An 80 x 80 mm aluminium cable duct on a gantry is sawn off square and needs an end piece that lets the cables in. The duct's corners are rounded to 3 mm. Four M4 threads open in its end face, 35 mm from the centre in both directions.

Ten lines pass through the middle: four servo cables of 8 and 9 mm, four switch leads, a gripper lead and an air tube. Side by side they fill about 53 x 13 mm. The servo cables come with plugs fitted, 22 mm across at the largest. The lines lie still here but may rest on the edge, so it must be kinder to their jackets than sawn aluminium. The snap-in lid of the duct must not creep out endwise. Indoors, 20 a year.

Cables resting on an edge call for a soft, smooth material, so this is acetal, milled from 4 mm sheet. At 20 a year a mould is out of the question, and a flat plate needs only one clamping.

The outline repeats the duct: 80 x 80 mm with 3 mm corners. It therefore covers the lid's end as well and stops it from creeping out.

The window is 64 x 24 mm. The 53 x 13 mm bundle passes with about 5 mm to spare all round, and a 22 mm plug goes through without being taken off its cable. Its 6 mm corners suit the cutter and leave no sharp notch. Four 4.5 mm holes match the M4 threads and lie well outside the window.

The model, in build123d:

```python
"""Duct outlet."""

from build123d import *

BOTH = (-1, 1)
CUT = Mode.SUBTRACT
CLEAR = {4: 4.5, 5: 5.5, 6: 6.6, 8: 9}
DUCT = 80
DUCT_PORT = 35
DUCT_CAP_T = 4


def span(size, middle=0):
    return middle - size / 2, middle + size / 2


def holes(d, points):
    with Locations(points):
        Circle(d / 2, mode=CUT)


def void(x, y, radius=2):
    with Locations((sum(x) / 2, sum(y) / 2)):
        RectangleRounded(x[1] - x[0], y[1] - y[0], radius, mode=CUT)


def duct_ports():
    return [(x * DUCT_PORT, y * DUCT_PORT) for x in BOTH for y in BOTH]


window = True

with BuildPart() as piece:
    with BuildSketch():
        RectangleRounded(DUCT, DUCT, 3)
        holes(CLEAR[4], duct_ports())
        if window:
            void(span(24), span(64), 6)
    extrude(amount=DUCT_CAP_T)

result = piece.part
```
